The outer ring of a crossed roller bearing is filled through a radial hole, and this part closes it and carries the raceway across. Measure x outward from the bearing's axis, and z from the middle of the raceway.

The hole is 5.5 mm, from the ring's bore at x = 25.5 to its outside at x = 35, where nothing may stand out. The raceway is a 90° V for 4 mm rollers on a 50 mm circle, in hardened 100Cr6. A hardened pin, 2.5 mm m6, crosses the hole parallel to the axis at x = 31.5.

A roller can press with 1.2 kN at 45°. The bearing runs in grease and turns at 81 rpm at most. We need 3,000 a year, each kept with its ring.

Any step at the raceway would be hit by every passing roller. So the plug is pinned in its own ring while the V is ground across both, and it goes back in the same place. For the same reason the inner end has no chamfer; only the outer end is broken.

It is the ring's steel, 100Cr6, so both wear alike. It is turned from bar, the V is milled and the pin hole reamed, then the V end is hardened and the outside ground to 5.49 mm, a push fit with 0.01 mm of play. A length of 9.3 mm leaves it 0.2 mm below the ring's outside.

The pin hole is reamed to 2.48 mm, so the pin grips. The roller's outward push is 1,200 x 0.71 = 850 N, which puts under 90 N/mm² of shear on the pin's two sections.

The model, in build123d:

```python
"""Loading plug. Closes the loading hole and carries on the outer raceway; x is measured from the bearing's axis"""

from math import sqrt
from build123d import *

EDGE = 0.3  # broken edges
RACE_D = 50
ROLLER_D = 4
RACE_PLAY = 0.01  # rollers are chosen by size to take it up, with a light preload
RACE_GAP = 0.5  # from the roller circle to each ring
RING_BORE = RACE_D + 2 * RACE_GAP
VEE = (ROLLER_D + RACE_PLAY) / sqrt(2)  # from the roller circle to the root of a 90 degree raceway
RELIEF_W, RELIEF_H = 0.9, 0.1  # grinding relief at the root
PLUG_D, PLUG_L, PLUG_PLAY = 5.5, 9.3, 0.01
PIN_CIRCLE = 63
PIN_D = 2.5
PIN_GRIP = 0.02
PIN_SPOT = (PIN_CIRCLE / 2, 0)


def half_section(corners):
    """A sketch to revolve about z, from corners (diameter, z). A third number chamfers the corner, or rounds it if negative."""
    with BuildSketch() as section:
        Polygon(*[(c[0] / 2, c[1]) for c in corners], align=None)
        for d, z, size in (c for c in corners if len(c) == 3):
            corner = section.vertices().sort_by_distance((d / 2, z, 0))[0]
            if size > 0:
                chamfer(corner, size)
            else:
                fillet(corner, -size)
    return Plane.XZ * section.sketch


def raceway(side, height):
    """Corners of a V raceway with its relief, upward; side is 1 in the outer ring and -1 on the inner ring."""
    flank = [(RACE_GAP, VEE - RACE_GAP), (VEE - RELIEF_W / 2, RELIEF_W / 2), (VEE + RELIEF_H, RELIEF_W / 2)]
    return [(RACE_D + 2 * side * r, height + z) for r, z in [(r, -z) for r, z in flank] + flank[::-1]]


with BuildPart() as plug:
    with BuildSketch(Plane.YZ.offset(RING_BORE / 2)):
        Circle((PLUG_D - PLUG_PLAY) / 2)
    extrude(amount=PLUG_L)
    chamfer(plug.edges().sort_by(Axis.X)[-1], EDGE)  # the outer end only: no chamfer crosses the raceway
    revolve(half_section([(RACE_D, -VEE), *raceway(1, 0)[1:-1], (RACE_D, VEE)]), Axis.Z, mode=Mode.SUBTRACT)
    with Locations(PIN_SPOT):
        Hole((PIN_D - PIN_GRIP) / 2)

result = plug.part
```
